- Tightens the cable gland of a hand-wired outdoor connector; turned with an open spanner to 2.5 N·m.
- Datum: the shoulder on the connector's body where the nut must stop, plus away from the body. The shoulder is 32.2 mm across.
- Neck: external thread M26 × 1.5, from 1.4 to 8.7; the neck ends at 11.5.
- On the neck's end sits a collet with a 23 mm ring, up to 12.5. Its plastic fingers hinge there; their knees are 18.8 mm across at 21.1, rounded to a 2 mm radius, their tips 15.4 mm across at 22.5.
- The nut must push the knees about 2 mm inward by the time it is home, starting gently.
- Cable to 14 mm passes through.
- Outdoors, -40 to +85 °C; room 40 mm across.
- 200,000 a year.

The work is done by an inner cone, from 23.6 mm at 14 mm depth to 14.8 mm at 20.3 mm, a half angle of 35°. It touches the knees about 3.4 mm before the nut is home, so the fingers close over just more than two turns.

At 2.5 N·m the thrust is about 2.5/(0.2 × 0.026) = 480 N. The thread's lead angle is only 1.1°, so it holds itself under that load.

PA6 V0 is injection moulded on an unscrewing core, which leaves the thread without a seam. The thread runs to 12 mm depth, with a 0.7 mm lead-in.

Outside, six flats of 29.7 mm suit a 30 mm spanner and taper slightly for release. A round skirt of 31.8 mm, 5 mm long, stiffens the mouth. Beside the thread the wall at the flats is still about 1.8 mm. The end is domed, with a 14.6 mm hole for the cable.

The model, in build123d:

```python
"""Cap nut. Z = 0 is its mouth, which meets the shoulder when the nut is home; the brief's plus runs along -Z here."""

from math import radians, tan
from build123d import *

draft = 0.6
slope = tan(radians(draft))
edge = 0.25
lean = 0.1
thread_d = 26
cable_hole = 14.6
nut_d, nut_l, nut_af = 31.8, 22.8, 29.7  # for a 30 mm spanner, ISO 691
skirt_l, hex_to, dome_from, dome_d, dome_r, face_d, lip_t = 5, 14.6, 15.6, 27.2, 9, 17.6, 2.5
nut_lead, nut_thread_l, cone_from, cone_d = 0.7, 12, 14, 23.6  # the fingers' knees stay on the cone until the nut is home


def half(*corners):
    """A half section through (radius, z) corners."""
    with BuildSketch(Plane.XZ, mode=Mode.PRIVATE) as section:
        Polygon(*corners, align=None)
    return section.sketch


def nut_room():
    # The lead-in, the thread, and the cone that closes the fingers
    with BuildPart(mode=Mode.PRIVATE) as room:
        revolve(half((0, 0), (thread_d / 2 + 2 * edge, 0), (thread_d / 2, -nut_lead),
                     (thread_d / 2, -nut_thread_l), (cone_d / 2, -cone_from), (cable_hole / 2 + lean, lip_t - nut_l),
                     (cable_hole / 2, edge - nut_l), (0, edge - nut_l)), Axis.Z)
    return room.part


with BuildPart() as nut:
    with BuildSketch(Plane.XZ) as section:
        with BuildLine():
            Polyline((face_d / 2, -nut_l), (cable_hole / 2 + edge, -nut_l), (cable_hole / 2, edge - nut_l), (0, edge - nut_l), (0, 0),
                     (nut_d / 2, 0), (nut_d / 2 - slope * hex_to, -hex_to), (dome_d / 2, -dome_from))
            RadiusArc((dome_d / 2, -dome_from), (face_d / 2, -nut_l), dome_r)
        make_face()
        fillet(section.vertices().sort_by_distance((face_d / 2, -nut_l))[0], 2)
    revolve(axis=Axis.Z)
    add(nut_room(), mode=Mode.SUBTRACT)
    flat = nut_af / 2
    for place in PolarLocations(0, 6, 30).locations:
        extrude(place * half((flat, -skirt_l), (nut_d, -skirt_l), (nut_d, -nut_l), (flat - slope * (nut_l - skirt_l), -nut_l)),
                nut_d / 2, both=True, mode=Mode.SUBTRACT)

result = nut.part
```
